- Sixteen M10 screws of class 12.9 clamp a robot's cast aluminium arm to its shoulder reducer. This part lies under their heads and protects the casting.
- Screws: on a Ø116 circle, evenly spaced, heads Ø16, about 47 kN of preload each.
- The casting's floor is flat from Ø76 to Ø144. A round hub of Ø76 rises 7 mm in the middle.
- It goes in through a round-ended opening of 77 mm radius.
- The casting yields at roughly 200 MPa.
- Peak joint torque: 2,500 N m, reversing.
- 200 a year; the part stays visible, in a factory hall.

Without help, each head presses on π/4 × (16² − 11²) = 106 mm². At 47 kN that is 443 MPa, more than twice what the casting bears.

A 4 mm steel layer spreads the force at about 45°, to a circle of Ø24. The area grows to some 357 mm² and the pressure falls to about 132 MPa. C45 carries the pressure directly under the heads.

One ring replaces sixteen loose washers, which would be awkward to place inside the arm. It is Ø140 outside and Ø80 inside, so it clears the floor's edge and the hub by 2 mm each, and passes the opening. The sixteen holes are 11 mm.

A flat part with plain holes needs only laser cutting. Blackening protects it without a soft paint layer, which would creep under the heads and lose preload.

The part in build123d (millimetres):

```python
"""Shoulder ring."""

from types import SimpleNamespace as Sizes
from build123d import *

CLEARANCE = {3: 3.4, 4: 4.5, 5: 5.5, 6: 6.6, 8: 9, 10: 11, 12: 13.5}
RV2 = Sizes(out_d=150, spigot=60, body=176, flange=210, flange_z=(12, 34), length=78, pcd=194, count=24, screw=8,
            out_pcd=116, out_count=16, out_screw=10, hollow=24, ratio=121, grams=(5200, 7300, 500))
A2_RING = (140, 80)
RING_T = 4
ON_BASE = (Align.CENTER, Align.CENTER, Align.MIN)
CUT = Mode.SUBTRACT


def up(z):
    return Pos(0, 0, z)


def spin(angle):
    return Rot(0, 0, angle)


def circle_of(place, pcd, count, first=0.0, step=None):
    """Seats on a pitch circle about the place's z."""
    return [place * spin(first + k * (step or 360 / count)) * Pos(pcd / 2, 0) for k in range(count)]


def lifted(seats, z):
    return [seat * up(z) for seat in seats]


def holes(seats, d, depth, above=0.0):
    with Locations(*lifted(seats, -depth)):
        Cylinder(d / 2, depth + above, align=ON_BASE, mode=CUT)


ring = A2_RING
unit = RV2

with BuildPart() as part:
    with BuildSketch():
        Circle(ring[0] / 2)
        Circle(ring[1] / 2, mode=CUT)
    extrude(amount=RING_T)
    holes(circle_of(up(RING_T), unit.out_pcd, unit.out_count), CLEARANCE[unit.out_screw], RING_T)

result = part.part
```
